Left foot of a 1.35 kg walking robot, which at times stands on this foot alone. Datum: the floor under the ankle's pitch axis; x outward, y back, z up.

- It carries the ankle's roll servo: shaft along y at x = 9.5, z = 19.5; case from y = 26 to 53, 31 mm high. The servo is held only by its flat tail, 30 mm inward of the shaft, which has a ridge 13 × 4 × 0.8 mm and two M2 nuts one above the other, 8 mm apart. It may lean by up to 1°.
- An arm with an 11 mm hub turns on the shaft's rear end, behind y = 53, and points up and outward.
- Peak torque about the shaft: 0.78 N m.
- The shin comes down at full roll. Stay below z = 2 for x = −8 to −1, y = −9 to 5, and below z = 1.2 beyond x = −20, y = −27 to −5. With the toes right down, its side swings over the heel: beyond x = −20, stay below a line from y = 26, z = 28.5 to y = 37, z = 36.5.
- The other foot: stay outside x = −28.
- Smooth floors, frequent falls. 3,000 a year.

Balance asks for a long, wide sole. It is 96 mm long and 44.6 mm wide, 1 mm more at the heel, with its inner edge well clear of the other foot, and 3 mm thick.

The servo hangs on an upright wall at its tail, about 2.6 mm thick at the shaft's height. A moulded wall needs draft, and a flat seat without it would need a slide. I let the servo lean 0.6° with the wall instead, so the seat draws straight up. A groove takes the ridge and with it the twist in the plane of the tail. Two bolts clamp from outside, and their holes are all that still needs a slide. They also hold the shaft's torque: the tail tips on its edge, 15.5 mm from the bolts' middle, so 780 / 15.5 = 50 N pulls on the pair, which is little for M2. Three low ribs support the case from below.

A back wall, 2.2 mm thick at its foot, stiffens the heel and is cut out round the turning arm.

Where the shin comes down, the sole gives way: a pocket leaves 1.8 mm under the shin's own servo, and the inner edge thins to 1 mm. The heel wall's top front corner is cut off for the shin's side.

PA6-GF30 keeps the thin sole and the wall stiff, and takes falls better than a brittle plastic.

The part in build123d (millimetres):

```python
"""Foot left. Sole and heel; the ankle roll module lies in the heel and leans with the draft of its inner wall."""

import math
from build123d import *

DRAFT = 0.6
ROOM = 0.3
LEAN = math.tan(math.radians(DRAFT))
CLEAR_D = 2.3
BOLT_SINK_D = 4.5  # at the floor of a counterbore for a bolt that stands in a pair or a pattern
TAPER = 10
TAPER_PLAY = 0.04
CASE_R = 15.5
CASE_TAIL = 30
CASE_HALF = 13.5
TAIL_PITCH, RIDGE_L, RIDGE_W, RIDGE_H, RIDGE_ROOM = 8, 13, 4, 0.8, 0.1  # every module stands on its whole flat tail, by two bolts and a ridge
TAIL_GRIP = 2.3  # from the servo's tail to the seat of the bolts' heads
HUB_D = 11


def polar(r, angle, centre=(0, 0)):
    return centre[0] + r * math.cos(math.radians(angle)), centre[1] + r * math.sin(math.radians(angle))


TAIL_HOLES = [(-TAIL_PITCH / 2, 0), (TAIL_PITCH / 2, 0)]
ROLL_FACE = 26
LEG_X = 33
ANKLE_Z = 24
ANKLE_ROLL_X = 42.5
ANKLE_ROLL_Z = 19.5
SOLE_HALF, SOLE_T, TOE_Y, HEEL_Y, HEEL_H, HEEL_CORNER = 22.3, 3, -41, 55.3, 38, (2.3, 14)
SOLE_RELIEF, RELIEF_DEPTH = (-9, 0, -10, 6), 1.2  # clears the ankle pitch module, rolled right in
SOLE_BEVEL, SOLE_EDGE = (-14, -28, -4), 1  # the sole's inner edge thins under the tip of the shin's side: from this x, between these y
HEEL_CHAMFER = (13, 10)  # along and down; the heel's inner wall passes under the shin's side with the toes down
PLANES = {"x": (Plane.YZ, Vector(1, 0, 0)), "y": (Plane.XZ, Vector(0, 1, 0)), "z": (Plane.XY, Vector(0, 0, 1))}
FAR = 300
HERE = Location()
EY = Vector(0, 1, 0)


def rect(u0, u1, v0, v1, r=0):
    with BuildSketch(mode=Mode.PRIVATE) as sketch:
        with Locations(((u0 + u1) / 2, (v0 + v1) / 2)):
            Rectangle(abs(u1 - u0), abs(v1 - v0))
        if r:
            fillet(sketch.vertices(), r)
    return sketch.sketch


def rounds(d, places=((0, 0),)):
    with BuildSketch(mode=Mode.PRIVATE) as sketch:
        with Locations(*places):
            Circle(d / 2)
    return sketch.sketch


def outline(*corners):
    """A closed outline; a corner of four numbers is reached on an arc through its first two."""
    edges, here = [], corners[0]
    for corner in [*corners[1:], corners[0]]:
        if len(corner) == 4:
            edges.append(Edge.make_three_point_arc(here, corner[:2], corner[2:]))
        elif math.dist(here, corner) > 1e-6:
            edges.append(Edge.make_line(here, corner))
        here = corner[-2:]
    face = Face(Wire(edges))
    return Sketch([face if face.normal_at().Z > 0 else -face])


def tool(axis, sketch, start, end, draft=0):
    """A sketch extruded along x (drawn in y, z), y (x, z) or z (x, y); with draft it narrows toward its end."""
    plane, unit = PLANES[axis]
    way, solids = unit * math.copysign(1, end - start), []
    for face in sketch.faces():
        solid = extrude(Pos(unit * start) * (plane * face), abs(end - start), dir=way, mode=Mode.PRIVATE).solid()
        sides = [side for side in solid.faces() if abs(side.normal_at().dot(way)) < 0.5]
        solids.append(solid.draft(sides, Plane(unit * start, z_dir=way), draft) if draft else solid)
    return Part(Compound(solids).wrapped)


def pad(axis, sketch, start, end, draft=0, mode=Mode.ADD):
    add(tool(axis, sketch, start, end, draft), mode=mode)


def pocket(axis, sketch, start, end, draft=0):
    pad(axis, sketch, start, end, draft, Mode.SUBTRACT)


def tail_ridge(play=0, reach=RIDGE_L / 2, high=RIDGE_H):
    """The ridge across a module's tail, or with play its groove, in the module's frame; it widens toward +y, where a groove may run out."""
    flank = [(y, (RIDGE_W + play) / 2 + y * LEAN) for y in (-(RIDGE_L + play) / 2, reach + play / 2)]
    return tool("x", outline(*flank, *[(y, -z) for y, z in reversed(flank)]), CASE_TAIL - ROOM, CASE_TAIL + high, TAPER)


def tail_groove(module=HERE, reach=RIDGE_L / 2):
    """Deeper than the ridge, so that the flat faces bear."""
    add(module * tail_ridge(TAPER_PLAY, reach, RIDGE_H + RIDGE_ROOM), mode=Mode.SUBTRACT)


def frame(origin, x, z):
    return Location(Plane(origin, x, z))


ANKLE_OFFSET = (ANKLE_ROLL_X - LEG_X, ANKLE_ROLL_Z - ANKLE_Z)


def ankle_roll_place(s):
    return frame((s * ANKLE_OFFSET[0], ROLL_FACE + CASE_HALF, ANKLE_ROLL_Z), (-s, 0, -LEAN), EY * s)


FOOT_WALL_X = ANKLE_OFFSET[0] - CASE_TAIL
FOOT_HOLES = [(ROLL_FACE + CASE_HALF, ANKLE_ROLL_Z - CASE_TAIL * LEAN + y) for y, _ in TAIL_HOLES]

(corner_x, corner_y), back = HEEL_CORNER, ROLL_FACE + 2 * CASE_HALF + 0.1
inner, seat = -SOLE_HALF - 1, FOOT_WALL_X + (ANKLE_ROLL_Z - SOLE_T) * LEAN
with BuildPart() as foot:
    pad("z", outline((-SOLE_HALF, TOE_Y), (SOLE_HALF, TOE_Y), (SOLE_HALF, HEEL_Y - corner_y), (SOLE_HALF - corner_x, HEEL_Y), (inner, HEEL_Y),
                     (inner, ROLL_FACE), (-SOLE_HALF, ROLL_FACE - 4)), 0, SOLE_T)
    pad("z", outline((inner, ROLL_FACE), (seat, ROLL_FACE), (seat, back), (SOLE_HALF - corner_x, back), (SOLE_HALF - corner_x, HEEL_Y), (inner, HEEL_Y)), SOLE_T, HEEL_H, DRAFT)
    slot_x, r = ANKLE_OFFSET[0], HUB_D / 2 + 0.7  # the back wall gives way to the roll arm
    pocket("y", outline((slot_x - r - 0.5, HEEL_H), (slot_x - r, ANKLE_ROLL_Z), (*polar(r, 225, (slot_x, ANKLE_ROLL_Z)), slot_x, ANKLE_ROLL_Z - r),
                        (SOLE_HALF, ANKLE_ROLL_Z - r), (SOLE_HALF, HEEL_H)), back, HEEL_Y)
    tail_groove(ankle_roll_place(1), HEEL_H - ANKLE_ROLL_Z + 1)
    pocket("x", outline((ROLL_FACE, HEEL_H - HEEL_CHAMFER[1]), (ROLL_FACE + HEEL_CHAMFER[0], HEEL_H), (ROLL_FACE, HEEL_H)), -FAR, 0)
    pocket("z", rect(*SOLE_RELIEF, 2), SOLE_T, SOLE_T - RELIEF_DEPTH, 20)
    (bevel_x, bevel_from, bevel_to), run_out = SOLE_BEVEL, 3
    add(tool("y", outline((bevel_x, SOLE_T), (-SOLE_HALF, SOLE_T), (-SOLE_HALF, SOLE_EDGE), (2 - SOLE_HALF, SOLE_EDGE)), -FAR, FAR)
        & tool("x", outline((bevel_from - run_out, SOLE_T), (bevel_from, SOLE_EDGE), (bevel_to, SOLE_EDGE), (bevel_to + run_out, SOLE_T)), -FAR, FAR), mode=Mode.SUBTRACT)
    for x in (-14, -4, 5):  # ribs under the module
        pad("z", rect(x - 0.9, x + 0.9, ROLL_FACE, back + 0.5), SOLE_T, ANKLE_ROLL_Z - CASE_R - (slot_x - x) * LEAN - 0.03, 1)
    pocket("x", rounds(CLEAR_D, FOOT_HOLES), -FAR, seat + 1)
    add(ankle_roll_place(1) * tool("x", rounds(BOLT_SINK_D, TAIL_HOLES), CASE_TAIL + TAIL_GRIP, FAR), mode=Mode.SUBTRACT)

result = foot.part
```
